- Covers the electronics on top of a spraying drone's body and keeps out rain, spray and splashing water (IP64).
- Datum: arm axes at z = 0, centre at x = y = 0.
- The body's rim is at z = 27, with corners at (±48, ±168.5), (±116, ±129.3), (±138, ±64) and (±170, ±32). A foam gasket on it works at a height of 2 mm.
- Six M3 screws at radius 160, every 60 degrees from +x, go through an aluminium deck whose top is at z = 22. Each has a 6.4 mm bonded seal under its head.
- A flight controller in the middle of the deck needs 45 mm of height over 90 x 90 mm.
- Nothing may rise above z = 145.
- Years of full sun; taken off for service.
- 3,000 a year.

The sun decides the material: ASA keeps its colour and toughness outdoors, and it moulds well in a 2.2 mm wall. The skin is domed in three tiers, the lower two at a radius of 430 mm. This stiffens it without ribs and sheds water. The crown stands about 85 mm over the arm axes, which clears the controller.

The rim follows the body's outline at z = 29, which leaves the gasket its 2 mm. Six bosses reach down past the rim and land on the deck at z = 22. They set that gap, so tightening the screws can't crush the foam further.

Each screw sits at the bottom of a 6.6 mm well with a 2 mm floor. The bonded seal fits the well and shuts its floor, so water standing there stays out. Walls and wells are drafted, and the part comes off a plain core without slides.

CAD program (CadQuery, mm):

```python
"""Canopy."""

import math
import cadquery as cq

ARMS = 6
ARM_ANGLES = [360 / ARMS * k for k in range(ARMS)]
CLEARANCE = {2.2: 2.5, 2.9: 3.2, 3: 3.4, 4: 4.5, 5: 5.3}
BODY_R = 170
BODY_QUARTER = [(48, 168.5), (116, 129.3), (138, 64), (BODY_R, 32)]
BODY_TOP = 27
CANOPY_SCREW_R = 160
CANOPY_WALL, CANOPY_CURVE, CANOPY_LEAN = 2.2, 430, 4
SKIRT_APEX, WING_APEX, CANOPY_TOP, CANOPY_EDGE, CANOPY_INNER_EDGE = 68.5, 79, 88, 1.5, 1.2
SPINE_ARCHES, SPINE_CROWN_Y = [(0, 82, 375), (36, 85, 405), (80, 84, 480)], 7  # x, apex, radius
WING, WING_LEVEL, WING_LEAN = [(38, -185), (69, -185), (135, -4), (104, 30), (79, 185), (38, 185)], 55, 20
SPINE_HALF, SPINE_LEVEL, SPINE_SWEEP, SPINE_LEAN = 62, 84, 264, 48
CANOPY_WELL_D, CANOPY_BOSS_D, CANOPY_FLOOR = 6.6, 10, 2  # a bonded seal under each screw's head shuts the floor of its well
CANOPY_GAP = 2
CANOPY_RIM = BODY_TOP + CANOPY_GAP
DECK_T = 2
ARM_FLATS = 40
DECK_Z = ARM_FLATS / 2
DECK_TOP = DECK_Z + DECK_T


def tan(degrees):
    return math.tan(math.radians(degrees))


def polar(radius, degrees):
    return radius * math.cos(math.radians(degrees)), radius * math.sin(math.radians(degrees))


def inset(points, by):
    """A counter-clockwise polygon with each side moved inward."""
    moved = []
    for a, b, c in zip(points[-1:] + points[:-1], points, points[1:] + points[:1]):
        m, n = (cq.Vector(p[1] - q[1], q[0] - p[0], 0).normalized() for p, q in ((a, b), (b, c)))
        corner = cq.Vector(b[0], b[1], 0) + (m + n) * (by / (1 + m.dot(n)))
        moved.append((corner.x, corner.y))
    return moved


def frustum(points, z0, z1, lean, level):
    """A polygon drawn from z0 up to z1. It has its size at level and narrows toward z1."""
    foot, head = ([cq.Vector(x, y, z) for x, y in inset(points, (z - level) * tan(lean))] for z in (z0, z1))
    flanks = [[foot[k - 1], foot[k], head[k], head[k - 1]] for k in range(len(points))]
    faces = [cq.Face.makeFromWires(cq.Wire.makePolygon(corners, close=True)) for corners in (foot[::-1], head, *flanks)]
    return cq.Workplane(obj=cq.Solid.makeSolid(cq.Shell.makeShell(faces)))


def peg(d, z0, z1, at, lean):
    """A boss or core pin from z0, where it is d across, to z1."""
    height = abs(z1 - z0)
    return cq.Workplane(obj=cq.Solid.makeCone(
        d / 2, d / 2 - height * tan(lean), height, cq.Vector(*at, z0), cq.Vector(0, 0, math.copysign(1, z1 - z0))
    ))


BODY_HALF = [(x, -y) for x, y in BODY_QUARTER] + BODY_QUARTER[::-1]
BODY_OUTLINE = BODY_HALF + [(-x, y) for x, y in BODY_HALF[::-1]]


def dome(apex, wall):
    return cq.Workplane("XZ", origin=(0, 0, apex - CANOPY_CURVE)).sphere(CANOPY_CURVE - wall)


def arch(x, apex, radius, wall):
    """A section along the canopy's spine, closed below the rim."""
    reach = BODY_R + 12
    front, crown, rear = ((SPINE_CROWN_Y + y, apex - radius + math.sqrt((radius - wall) ** 2 - y ** 2)) for y in (-reach, 0, reach))
    return (
        cq.Workplane("YZ", origin=(x, 0, 0))
        .moveTo(*front)
        .threePointArc(crown, rear)
        .lineTo(rear[0], 0)
        .lineTo(front[0], 0)
        .close()
        .val()
    )


def middle(edge):
    """The point halfway along an edge."""
    return edge.positionAt(0.5)


def canopy_form(wall=0.0):
    """The right half of the canopy as a solid, wall smaller all round; the rooms reach below its rim."""
    low, radius = CANOPY_RIM - 12, CANOPY_INNER_EDGE if wall else CANOPY_EDGE
    flank = SPINE_SWEEP - wall / math.cos(math.radians(SPINE_LEAN)) + (SPINE_LEVEL - low) * tan(SPINE_LEAN)

    def beside_spine(edge):
        return middle(edge).x > SPINE_HALF + 20 and middle(edge).z > low + 1

    wing = (
        frustum(inset(WING, wall / math.cos(math.radians(WING_LEAN))), low, CANOPY_TOP, WING_LEAN, WING_LEVEL)
        .intersect(dome(WING_APEX, wall))
        .edges().filter(beside_spine)
        .fillet(radius)
    )

    sweep = peg(2 * flank, low, CANOPY_TOP, (SPINE_SWEEP - SPINE_HALF, 0), SPINE_LEAN).rotate((0, 0, 0), (0, 0, 1), 180)
    spine = (
        cq.Workplane(obj=cq.Solid.makeLoft([arch(*section, wall) for section in SPINE_ARCHES]))
        .intersect(sweep)
        .edges().filter(lambda e: middle(e).x > SPINE_HALF / 2 and middle(e).z > WING_APEX - wall)
        .fillet(2 * radius)
    )

    skirt = (
        cq.Workplane(origin=(0, 0, low))
        .box(BODY_R + 5, 2 * (BODY_R + 4), CANOPY_TOP - low, centered=(False, True, False))
        .intersect(dome(SKIRT_APEX, wall))
    )
    form = skirt.union(wing)
    if not wall:
        # only the seam where the wing meets the skirt
        own_edges = cq.Compound.makeCompound(skirt.edges().vals() + wing.edges().vals())
        form = (
            form.edges().filter(beside_spine)
            .filter(lambda e: own_edges.distance(cq.Vertex.makeVertex(*middle(e).toTuple())) > 0.01)
            .fillet(radius)
        )
    form = form.union(spine).intersect(
        frustum(inset(BODY_OUTLINE, wall), CANOPY_RIM - bool(wall), CANOPY_TOP, CANOPY_LEAN, CANOPY_RIM)
    )
    return (
        form.faces("%PLANE").filter(lambda f: abs(f.normalAt().z - math.sin(math.radians(CANOPY_LEAN))) < 0.001)
        .edges().filter(lambda e: middle(e).z > CANOPY_RIM + 0.1 and middle(e).x > 0.1)
        .fillet(radius)
    )


screws = [polar(CANOPY_SCREW_R, angle) for angle in (*ARM_ANGLES[:2], ARM_ANGLES[-1])]
canopy = canopy_form().cut(canopy_form(CANOPY_WALL))
boss_limit = canopy_form(CANOPY_WALL / 2)
for at in screws:
    canopy = canopy.union(peg(CANOPY_BOSS_D, CANOPY_RIM, SKIRT_APEX, at, -1).intersect(boss_limit))
for at in screws:
    canopy = canopy.union(peg(CANOPY_BOSS_D, CANOPY_RIM, DECK_TOP, at, 1))
for at in screws:
    canopy = canopy.cut(peg(CANOPY_WELL_D, DECK_TOP + CANOPY_FLOOR, SKIRT_APEX, at, -1))
canopy = canopy.cut(
    cq.Workplane(origin=(0, 0, DECK_TOP + CANOPY_FLOOR))
    .pushPoints(screws)
    .circle(CLEARANCE[3] / 2)
    .extrude(-(CANOPY_FLOOR + 1))
)
canopy = canopy.mirror("YZ", union=True)

result = canopy
```
